Everything in the head of a marking machine hangs on one frame, 300 a year. With x from the machine's middle, y from the middle of the marking field and z from the guide rods' axis: two 12 mm rods run front to back at x ±80, held by M6 screws at y ±107. Blocks on them rise to z 19 with their screws' heads, and these eight screws, at x ±80 ±15.5, y -10 ±22, are tightened from above. A NEMA 17 motor stands at y 82 and its belt idler at y -86, with the belt at z 20 and 10.5 mm below the motor's face. The rear plane, y 120.8, takes M8 bolts at x ±61.5, z 64 and 102, and 6 mm dowels at z 83. A 159 x 30 mm power supply, a 124 x 100 mm circuit board and a 38 x 24 mm valve stand on top. The hood leaves 405 mm of width, and a 100 N push on it reaches the frame, at the front by two stays, which stand at z 47 on M4 screws at x ±136 and ±150, y -103. The back plate takes M5 screws at x ±30, z 99, and a sensor's flag hangs at z 27 from M3 screws at x -141 and -132, y -107. Two cable clips and an earth wire need an M4 screw each, and a 6 mm air hose goes down through the frame in a grommet, which needs a 12 mm hole.

Cut from solid, this shape would be nearly all chips, and 300 a year won't repay a die-casting tool. So it is sand-cast in A356 and milled only where something seats.

It is a tray, 320 x 236 mm, with a 5 mm deck and a 16 mm rim. The load leaves through the bolts at the back, so two ribs rise from the front to a 13 mm rear wall, 87 mm high. They are about 9 mm thick at the deck and thinner above, with 1.5 degrees of draft.

Four lugs under the deck hold the rods in milled seats 3 mm deep. The motor sits in a pocket that leaves a 3.5 mm plate under it, which brings its face near the belt. Eight 8 mm holes let a key through to the blocks' screws. Raised pads keep the milling off the deck.

The part in build123d (millimetres):

```python
"""Inner frame. Origin: on the deck's underside, 29 above the rods' axis; x is from the machine's middle, y from the middle of the field."""

import math
from build123d import *

UP = (0, 0, 1)
DOWN = (0, 0, -1)
BACK = (0, 1, 0)
FRONT = (0, -1, 0)
PITCH = {3: 0.5, 4: 0.7, 5: 0.8, 6: 1.0, 8: 1.25, 10: 1.5, 12: 1.75}
CLEAR = {3: 3.4, 4: 4.5, 5: 5.5, 6: 6.6, 8: 9.0}
DRILL_POINT = 140
LEAD_IN = 0.5
SLIP = 0.07


def corners(x, y, about=(0, 0)):
    return [(about[0] + i * x, about[1] + j * y) for i in (-1, 1) for j in (-1, 1)]


TABLE_D = 340  # depth
ARM_X = (54, 69)
HANG_X, HANG_Z = sum(ARM_X) / 2, (370, 408)
DOWEL_Z, DOWEL_D = sum(HANG_Z) / 2, 6
HOOD_Z = 290
HOOD_D = 242  # depth
HEAD_BACK = -TABLE_D / 2 + HOOD_D
BACK_T = 1.2
BACK_SCREWS = [(-30, 115), (30, 115)]
FIELD_Y, DECK_Z, DECK_T = -50, 335, 5
FRAME_W, FRAME_FRONT, RIM_H, FRAME_WALL, DRAFT = 320, -115, 16, 7, 1.5
FRAME_BACK = HEAD_BACK - BACK_T - FIELD_Y
TOWER_W, TOWER_H, BAY_W, REAR_WALL = 172, 87, 152, 13
PAD_TOP, PAD_UNDER, BOSS_TOP, CLIP_TOP = 8, -2, 14, 18
Y_ROD_X, Y_ROD_Z, Y_ROD_SPAN, LUG = 80, 306, 214, (20, 13)
Y_MOTOR_Y, Y_IDLER_Y, Y_MOTOR_PAD, Y_MOTOR_POCKET, Y_MOTOR_POCKET_R = 82, -86, (54, 54), (46, 46), 9
BOARD = (124, 100)
BOARD_Y = -16
BOARD_HOLES = corners(BOARD[0] / 2 - 4, BOARD[1] / 2 - 4)
SUPPLY_AT = (-120, 19)
SUPPLY_SCREWS = [(0, 58), (-8, -58), (8, -58)]
VALVE, VALVE_AT, VALVE_SCREWS = (38, 24, 27), (122, -15), [(-14, 0), (14, 0)]
HOSE_HOLE_AT, HOSE_HOLE_D = (62, -97), 12
DECK_WINDOWS = [((36, 70), SUPPLY_AT), ((36, 56), (120, 66)), ((36, 44), (120, -68))]
FRAME_CLIPS, FRAME_EARTH_AT = [(-150, -35), (150, 30)], (150, 55)
STAY_Y = -103
STAY_PAD, STAY_SCREW_X = (26, 12), (136, 150)
STAY_PAD_X = sum(STAY_SCREW_X) / 2
STAY_SCREWS = [(side * x, STAY_Y) for side in (-1, 1) for x in STAY_SCREW_X]
Y_FLAG_Y = -108.5
Y_FLAG_SCREWS = [(13, 1.5), (22, 1.5)]
BEAM_Y = -60
ROD_D = 12
ROD_SEAT = 3
Y_ROD_L = Y_ROD_SPAN + 16
LUG_Z = Y_ROD_Z + ROD_D / 2 - ROD_SEAT - DECK_Z
Y_BLOCK = (42, 70, 32)
Y_BLOCK_SCREWS = corners(15.5, 22)
Y_SEATS = [(-Y_ROD_X, Y_BLOCK[0] + 0.05), (Y_ROD_X, Y_BLOCK[0] + 0.6)]  # x of the blocks on the rods, and the width of their seats in the beam that they carry; only x is used here
KEY_HOLES, KEY_HOLE_D = [(x + u, BEAM_Y - FIELD_Y + v) for x, _ in Y_SEATS for u, v in Y_BLOCK_SCREWS], 8  # in the deck, over the Y blocks' screws
IDLER_SLOT = 6
MOTOR_PILOT = 22
MOTOR_SCREWS = corners(15.5, 15.5)
MOTOR_PLATE = 3.5
Y_MOTOR_Z = PAD_UNDER + MOTOR_PLATE
Y_SENSOR_X = -154
ON_BASE = (Align.CENTER, Align.CENTER, Align.MIN)


def facing(point, way, x=None):
    """A place whose z axis points the given way."""
    return Location(Plane(point, x or ((0, 1, 0) if abs(way[0]) > 0.9 else UP if way[0] else (1, 0, 0)), way))


def on(z, points):
    return [(x, y, z) for x, y in points]


def pin(points, way, d, length, mode=Mode.ADD):
    with Locations(*[facing(p, way) for p in points]):
        Cylinder(d / 2, length, align=ON_BASE, mode=mode)


def drill(points, way, d, depth, blind=False, lead=0):
    """Holes from the points; a blind one ends in the drill's point, and lead is the chamfer at the mouth."""
    pin(points, way, d, depth, Mode.SUBTRACT)
    if blind:
        with Locations(*[facing(p, way) * Pos(0, 0, depth) for p in points]):
            Cone(d / 2, 0, d / 2 / math.tan(math.radians(DRILL_POINT / 2)), align=ON_BASE, mode=Mode.SUBTRACT)
    if lead:
        lead_in(points, way, d, lead)


def lead_in(points, way, d, lead=LEAD_IN):
    with Locations(*[facing(p, way) for p in points]):
        Cone(d / 2 + lead, d / 2, lead, align=ON_BASE, mode=Mode.SUBTRACT)


def tap(points, way, d, depth):
    """Blind threads, drilled two pitches deeper."""
    drill(points, way, d - PITCH[d], depth + 2 * PITCH[d], blind=True)
    drill(points, way, d, depth)


def rounded(size, radius, z, at=(0, 0), mode=Mode.ADD, taper=0):
    with BuildSketch(Plane.XY.offset(z[0])) as outline:
        with Locations(at):
            RectangleRounded(size[0], size[1], radius)
    extrude(outline.sketch, z[1] - z[0], taper=taper, mode=mode)


def frame_pads():
    """Raised faces of the casting as (size, middle, z of the machined face)."""
    sx, sy = SUPPLY_AT
    two_sided = [((16, 24), (0, Y_IDLER_Y)), ((30, 12), (sx, sy + SUPPLY_SCREWS[0][1])), ((30, 12), (sx, sy + SUPPLY_SCREWS[1][1]))]
    return ([(size, at, z) for size, at in two_sided for z in (PAD_TOP, PAD_UNDER)]
            + [(Y_MOTOR_PAD, (0, Y_MOTOR_Y), PAD_UNDER), ((VALVE[0], VALVE[1]), VALVE_AT, PAD_TOP), ((26, 11), (Y_SENSOR_X + 17, Y_FLAG_Y + 1.5), PAD_UNDER)]
            + [((9, 9), (x, BOARD_Y + y), BOSS_TOP) for x, y in BOARD_HOLES] + [((12, 12), at, CLIP_TOP) for at in (*FRAME_CLIPS, FRAME_EARTH_AT)]
            + [(STAY_PAD, (x, STAY_Y), CLIP_TOP) for x in (-STAY_PAD_X, STAY_PAD_X)])


def frame_casting(stock=0.0):
    """A tray with two ribs that rise to its rear wall, and four lugs under it for the Y rods; stock is left on the faces that are machined."""
    depth, lean = FRAME_BACK - FRAME_FRONT, math.tan(math.radians(DRAFT))
    bay_front, bay_back = FRAME_FRONT + FRAME_WALL, FRAME_BACK - REAR_WALL
    side_bay = (FRAME_W / 2 - FRAME_WALL) - (TOWER_W / 2 - 0.6)

    def bay(size, at):
        with BuildPart() as room:
            rounded(size, 8, (DECK_T, TOWER_H + 5), at, taper=-DRAFT)
            fillet(room.faces().sort_by(Axis.Z)[0].edges(), 3)
        return room.part

    def tower():
        extra = 4 + stock
        with BuildPart() as wedge:
            rounded((TOWER_W, depth + extra - 2), 4, (0, TOWER_H), (0, FRAME_FRONT + 2 + (depth + extra - 2) / 2), taper=DRAFT)
            with BuildSketch(Plane.YZ):
                Polygon((FRAME_FRONT - 5, RIM_H - 4), (bay_back - 12, TOWER_H), (bay_back - 12, TOWER_H + 5), (FRAME_FRONT - 5, TOWER_H + 5), align=None)
            extrude(amount=TOWER_W, both=True, mode=Mode.SUBTRACT)
            with BuildSketch(Plane.YZ):
                Polygon((FRAME_BACK + stock * (1 + TOWER_H * lean / 2), 0), (FRAME_BACK + 20, 0), (FRAME_BACK + 20, TOWER_H), (FRAME_BACK + stock * 0.8, TOWER_H), align=None)
            extrude(amount=TOWER_W, both=True, mode=Mode.SUBTRACT)
        return wedge.part

    with BuildPart() as frame:
        rounded((FRAME_W, depth - 6), 12, (0, RIM_H), (0, FRAME_FRONT + (depth - 6) / 2), taper=DRAFT)
        add(tower())
        for width, x in ((BAY_W, 0), (side_bay, FRAME_W / 2 - FRAME_WALL - side_bay / 2), (side_bay, FRAME_WALL + side_bay / 2 - FRAME_W / 2)):
            add(bay((width, bay_back - bay_front), (x, (bay_front + bay_back) / 2)), mode=Mode.SUBTRACT)
        for size, at in DECK_WINDOWS:
            rounded(size, 10, (0, DECK_T), at, Mode.SUBTRACT, -2 * DRAFT)
        for size, at, z in frame_pads():
            less, face = 2 * stock * lean, z + math.copysign(stock, z)
            rounded((size[0] - 2 * less, size[1] - 2 * less), min(4, min(size) / 2 - 0.4) - less, (face, DECK_T / 2), at, taper=-2 * DRAFT)
        for at in corners(Y_ROD_X, Y_ROD_SPAN / 2):
            rounded((LUG[0] - 2 * stock * lean, LUG[1] - 2 * stock * lean), 3 - stock * lean, (LUG_Z - stock, 0), at, taper=-DRAFT)
    return frame.part


hang = [(x, FRAME_BACK, z - DECK_Z) for x in (-HANG_X, HANG_X) for z in HANG_Z]
with BuildPart() as frame:
    add(frame_casting())
    drill([(x, FRAME_FRONT - 5, Y_ROD_Z - DECK_Z) for x in (-Y_ROD_X, Y_ROD_X)], BACK, ROD_D, Y_ROD_L + 20)
    tap(on(LUG_Z, corners(Y_ROD_X, Y_ROD_SPAN / 2)), UP, 6, 16)
    rounded(Y_MOTOR_POCKET, Y_MOTOR_POCKET_R, (Y_MOTOR_Z, PAD_TOP), (0, Y_MOTOR_Y), Mode.SUBTRACT)
    drill([(0, Y_MOTOR_Y, PAD_TOP)], DOWN, MOTOR_PILOT, 12)
    drill(on(0, KEY_HOLES), UP, KEY_HOLE_D, DECK_T)
    drill([(x, Y_MOTOR_Y + y, PAD_TOP) for x, y in MOTOR_SCREWS] + [(SUPPLY_AT[0] + x, SUPPLY_AT[1] + y, PAD_TOP) for x, y in SUPPLY_SCREWS], DOWN, CLEAR[3], 12)
    with BuildSketch(Plane.XY.offset(PAD_TOP)):
        with Locations((0, Y_IDLER_Y)):
            SlotCenterToCenter(IDLER_SLOT, CLEAR[5], rotation=90)
    extrude(amount=-12, mode=Mode.SUBTRACT)
    drill([(VALVE_AT[0] + x, VALVE_AT[1] + y, PAD_TOP) for x, y in VALVE_SCREWS], DOWN, 4, 12)
    tap([(x, BOARD_Y + y, BOSS_TOP) for x, y in BOARD_HOLES], DOWN, 3, 8)
    tap(on(CLIP_TOP, [*FRAME_CLIPS, FRAME_EARTH_AT, *STAY_SCREWS]), DOWN, 4, 9)
    tap([(Y_SENSOR_X + x, Y_FLAG_Y + y, PAD_UNDER) for x, y in Y_FLAG_SCREWS], UP, 3, 5.5)
    drill([(*HOSE_HOLE_AT, DECK_T + 3)], DOWN, HOSE_HOLE_D, 12)
    drill(hang, FRONT, 8, REAR_WALL + 2)
    drill([(x, FRAME_BACK, HOOD_Z + z - DECK_Z) for x, z in BACK_SCREWS], FRONT, 5, REAR_WALL + 2)
    drill([(x, FRAME_BACK, DOWEL_Z - DECK_Z) for x in (-HANG_X, HANG_X)], FRONT, DOWEL_D + SLIP, REAR_WALL + 2, lead=0.3)

result = frame.part
```
